A printer's carriage is pulled by two belts whose ends lie in toothed grips. This part holds them there and carries the toolhead.

Datum: middle of the grips' outer face; x along travel, y up, in mm.
- Grips: x 7 to 24.5 on both sides. M3 threads behind them at (±10, ±10).
- Belts: 9 wide, at y ±6.5. From |x| = 14.3 outward their backs stand 0.63 proud. Each end pulls with up to 145 N.
- Each end has a 12 mm tail, which must come out just inside |x| 14.3, be reachable for pulling, and then lie under the toolhead.
- Toolhead: flat back, M3 at (±21, ±14), 2 mm pins at (−17.5, −14) and (17.5, 14). It weighs 0.7 kg, sees 40 m/s², and comes off with the belts still held.
- End stops: fixed plates at |y| 14 to 19 must be met before the carriage's plastic ends, at |x| 22.7.
- 500 a year, 60 °C.

One piece does three jobs: clamp, flange and stop. It is milled from 6061 in two set-ups, with the flange and all holes in the first, so the toolhead's pins and threads agree.

Near the screws it stands on the grips. Beyond |x| = 12.5 it is relieved by 0.55, less than the belts' 0.63, so tightening squeezes each belt by 0.08 and then stops on metal.

Slots 1.8 wide let the tails out. They fold into a recess 2 deep, which also hides the button heads of the clamp screws. The toolhead therefore sits flat on the rim, and its own four threads leave the clamp alone. Those threads are 4.5 long.

The cap is 49 × 33. Its ends at 24.5 meet the plates 1.8 before the carriage's plastic would, over 2 mm of height at top and bottom. The middle is open upward, which makes a U. The thinnest places, 0.8 wide, lie between the clamp screws' holes and the tail slots.

The model, in CadQuery:

```python
"""Belt cap. Spans both grips, and is the toolhead's flange. Its heels are lower than the belts' backs are thick, so the screws squeeze them; with the screws eased, a belt is pulled on by its tail.
The tails and the screws' heads lie in the recess, and the corners are the X stops"""

import cadquery as cq

MGN12_SCREWS = (20, 20)  # the block's M3 pattern, along and across
NOOK = 2
LEAD_IN = 0.3
M3_CLEAR = 3.4
CLAMP_EAR, CLAMP_WAIST, CLAMP_END, CLAMP_NOTCH = 7, 10.5, 24.5, 13
GRIP_X = 14.3
HEEL_X = 12.5
CAP_HALF, CAP_HEEL, CAP_BAR, CAP_RECESS = 16.5, 0.55, 2.5, 2
HEAD_ROOM, TAIL_ROOM, TAIL_SLOT, TAIL_SLOT_CORNER = 26, 22.6, 24.4, 0.8  # across the cap
TOOL_SCREWS, TOOL_PINS, TOOL_PIN = (42, 28), 35, 2  # the toolhead's flange: four M3, and two holes 2 H7


def rounded(corners, high, base=0):
    """A prism from corners (x, y), or (x, y, radius) where they are round."""
    body = cq.Workplane(origin=(0, 0, base)).polyline([c[:2] for c in corners]).close().extrude(high)
    for x, y, radius in (c for c in corners if len(c) > 2):
        body = body.edges(cq.selectors.NearestToPointSelector((x, y, base + high / 2))).fillet(radius)
    return body


def box_corners(x0, y0, x1, y1, radius):
    return [(x0, y0, radius), (x1, y0, radius), (x1, y1, radius), (x0, y1, radius)]


def square(along, across):
    return [(i * along / 2, j * across / 2) for i in (-1, 1) for j in (-1, 1)]


def to_front(points):
    return [(x, -y, *rest) for x, y, *rest in points]


def both_hands(corners):
    return [*corners, *[(-x, *rest) for x, *rest in reversed(corners)]]


CAP_HIGH = CAP_HEEL + CAP_BAR + CAP_RECESS
WAIST = [(CLAMP_EAR, -CLAMP_NOTCH / 2, 1), (CLAMP_WAIST, -CLAMP_NOTCH / 2, NOOK), (CLAMP_WAIST, CLAMP_NOTCH / 2, NOOK), (CLAMP_EAR, CLAMP_NOTCH / 2, 1)]
CAP_OUTLINE = both_hands([(CLAMP_EAR, -TAIL_ROOM / 2, NOOK), *WAIST, (CLAMP_EAR, CAP_HALF, 2), (CLAMP_END, CAP_HALF, 0.5), (CLAMP_END, -CAP_HALF, 0.5)])
RECESS_WALL = both_hands([(-CLAMP_END - NOOK, TAIL_ROOM / 2), (-GRIP_X - (HEAD_ROOM - TAIL_ROOM) / 2, TAIL_ROOM / 2), (-GRIP_X, HEAD_ROOM / 2, NOOK)])
RECESS = [*RECESS_WALL, *to_front(RECESS_WALL)[::-1]]
TAIL_SLOTS = [box_corners(x0, -TAIL_SLOT / 2, x1, TAIL_SLOT / 2, TAIL_SLOT_CORNER) for x0, x1 in ((HEEL_X, GRIP_X), (-GRIP_X, -HEEL_X))]
CLAMP_HOLES, TOOL_HOLES, TOOL_PIN_HOLES = square(*MGN12_SCREWS), square(*TOOL_SCREWS), square(TOOL_PINS, TOOL_SCREWS[1])[::3]

cap = rounded(CAP_OUTLINE, CAP_HIGH)
cap = cap.cut(rounded(RECESS, CAP_RECESS, base=CAP_HIGH - CAP_RECESS))
cap = cap.cut(
    cq.Workplane()
    .pushPoints([(HEEL_X + CLAMP_END / 2, 0), (-HEEL_X - CLAMP_END / 2, 0)])
    .rect(CLAMP_END, 2 * CAP_HALF)
    .extrude(CAP_HEEL)
)
for slot in TAIL_SLOTS:
    cap = cap.cut(rounded(slot, CAP_HIGH))
cap = cap.cut(  # the edges that the belts bend round
    cq.Workplane("XZ")
    .pushPoints([(GRIP_X, CAP_HEEL), (-GRIP_X, CAP_HEEL)])
    .polygon(4, 2 * LEAD_IN)
    .extrude(TAIL_ROOM / 2, both=True)
)
for holes, d in ((CLAMP_HOLES, M3_CLEAR), (TOOL_HOLES, 3), (TOOL_PIN_HOLES, TOOL_PIN)):
    cap = cap.cut(cq.Workplane().pushPoints(holes).circle(d / 2).extrude(CAP_HIGH))

result = cap
```
